Four ducted thrusters stand off the side rails of a survey vehicle, each on one short post; four posts are needed a year. Take the thruster's mounting pad as zero, with z toward the rail. The pad is 29 mm square, with four M3 threads on a 19 mm square. The rail's outer face lies at z 21.5, and has two holes for M4 screws, 10 mm apart and centred on the post. The duct's middle is 51 mm beyond the pad and its far rim about 100 mm. It thrusts with 50 N, and someone may lean on the rim with 150 N. The thruster has to come off with the post left on the rail, so a 5.5 mm spanner must reach the M3 heads. Everything is wet with sea water.

The spanner shapes this part. A plain 20 mm post would leave the M3 heads almost touching it, so I turn a 14 mm neck between a flange and a foot. The heads sit 13.4 mm from the axis, which leaves about 3 mm between their corners and the neck, and the neck's 6.5 mm length gives the spanner its height.

The neck is also the weakest section. With 150 N at the duct's far rim, the lever to the neck's end is about 111 mm: 16.7 N m over 269 mm³, or 62 MPa. 6061-T6 yields at 276, so it can stay this slim.

The flange is 36 mm across and 4 mm thick, and covers the four pad screws. The foot is 20 mm across and 11 mm long, enough for two M4 holes drilled 9.8 mm deep that don't break into the neck. Turned from bar, drilled on the mill and anodised, it needs no tooling.

CAD program (CadQuery, mm):

```python
"""Thruster post. z = 0 on the duct's pad, the rail toward +z."""

import cadquery as cq

EDGE = 0.5
CLEAR = {3: 3.4, 4: 4.5, 5: 5.5, 6: 6.6}
PITCH = {3: 0.5, 4: 0.7, 5: 0.8, 6: 1}
RAIL_Y = 91.5
THRUSTER_Y = 164
PAD_X = 51
PAD_PITCH = 19
POST_D, POST_FLANGE_D, POST_FLANGE_T, POST_SCREW_X = 20, 36, 4, 5
POST_L = THRUSTER_Y - PAD_X - RAIL_Y
POST_NECK_D, POST_FOOT_L = 14, 11  # the neck lets a spanner at the pad screws, so a thruster comes off in place
POST_THREAD, POST_DRILL = 8.5, 9.8
SIDES = (1, -1)

PAD_HOLES = [(s * PAD_PITCH / 2, t * PAD_PITCH / 2) for s in SIDES for t in SIDES]
POST_SCREWS = [(s * POST_SCREW_X, 0) for s in SIDES]

post = (
    cq.Workplane("XZ")
    .polyline([
        (0, 0),
        (POST_FLANGE_D / 2, 0),
        (POST_FLANGE_D / 2, POST_FLANGE_T),
        (POST_NECK_D / 2, POST_FLANGE_T),
        (POST_NECK_D / 2, POST_L - POST_FOOT_L),
        (POST_D / 2, POST_L - POST_FOOT_L),
        (POST_D / 2, POST_L - EDGE),
        (POST_D / 2 - EDGE, POST_L),
        (0, POST_L),
    ])
    .close()
    .revolve(360, (0, 0, 0), (0, 1, 0))
    .faces("<Z").workplane()
    .pushPoints(PAD_HOLES)
    .hole(CLEAR[3], POST_FLANGE_T)
    .faces(">Z").workplane()
    .pushPoints(POST_SCREWS)
    .hole(4, POST_THREAD)
    .faces(">Z").workplane()
    .pushPoints(POST_SCREWS)
    .hole(4 - PITCH[4], POST_DRILL)
)

result = post
```
